- Closes the free end of an operator panel's housing.
- Datum: the upper edge of the front face; x runs down the face, z out of it.
- The housing is a folded 2 mm sheet. Its outside runs from (0, -3) in a slope to (36, -76), along the back to (220, -76) and up to (220, -3). Its bends have a 4 mm outer radius. At both front edges it turns in under the front plate, as a lip that reaches 24 mm in from the edge; across this end it has no lip.
- A removable 3 mm front plate lies on the housing, flush with z = 0. It ends 0.5 mm short of this piece.
- The joint must be smooth to the hand and closed to dust.
- Operators lean on the panel.
- Wanted: 40 a year.

The end has to follow the housing's section and also frame the front plate. Its outline therefore runs past the sheet up to z = 0. On the sloping side the line is carried on to x = -1.5, in line with the sheet. Over the front 9 mm the housing's front bends curve away, and with a plain seam the end would stand proud by up to 3.6 mm at the upper one and 1.7 mm at the lower, with edges sharp to the hand. Over the last 15 mm of the housing, the hollow at each of these bends is therefore filled with weld and ground to a ramp that rises to the end's outline, but nowhere above z = -3, where the front plate lies. The end's edges that still stand free beside the front plate are rounded to 1 mm in the same grinding, before coating.

It is a flat plate, laser-cut from 4 mm steel, with a ledge on its inner face, and is welded to the end of the housing. Twice the sheet's thickness leaves metal for grinding the seam flush, and takes a knock at the exposed end. A folded end cap would need several short flanges on a sloping outline.

The two rear corners have the housing's 4 mm outer radius. The two front corners are rounded to 1 mm, enough to take the edge off beside the front plate. There are no holes, but between the housing's lips the 0.5 mm gap beside the front plate would open straight into the housing over a length of 172 mm. A ledge of 10 x 2 mm flat steel therefore runs across the end's inner face, with its top at z = -5, level with the underside of the lips. It is 170 mm long, 1 mm clear of each lip, and is welded along its underside before the end goes on the housing. A soft foam strip, 10 mm wide, 3 mm thick and 174 mm long, is glued on the ledge after coating, with its ends squeezed between the lips. The front plate presses it to 2 mm, and so it shuts the gap. A machine has two panels with their free ends on opposite sides, so 20 of the 40 ends have the ledge on the other face; the laser-cut plate is the same. The housing is powder-coated after welding.

The model, in CadQuery:

```python
"""Panel end."""

import cadquery as cq

SKIN_T, FRAME_T = 2, 4
PANEL_W = 220
PANEL_DEPTH = 76
PANEL_BEVEL = 36
PANEL_LIP, PANEL_FACE_T = 24, 3
LEDGE_W, LEDGE_T, LEDGE_GAP = 10, 2, 1  # carries a foam strip under the front plate; the gap is to each lip
HAND = 1  # the inner face looks along +y; -1 for the other panel's end


def panel_wall():
    return (
        cq.Workplane("XZ")
        .polyline([(-1.5, 0), (PANEL_BEVEL, -PANEL_DEPTH), (PANEL_W, -PANEL_DEPTH), (PANEL_W, 0)])
        .close()
        .extrude(FRAME_T / 2, both=True)
        .edges("|Y and <Z")
        .fillet(2 * SKIN_T)
        .edges("|Y and >Z")
        .fillet(1)  # the free edges beside the front plate are rounded to 1 once it is welded on
    )


ledge = cq.Workplane("XY").box(PANEL_W - 2 * (PANEL_LIP + LEDGE_GAP), LEDGE_W, LEDGE_T).translate(
    (PANEL_W / 2, HAND * (FRAME_T + LEDGE_W) / 2, -PANEL_FACE_T - SKIN_T - LEDGE_T / 2)
)

result = panel_wall().union(ledge)
```
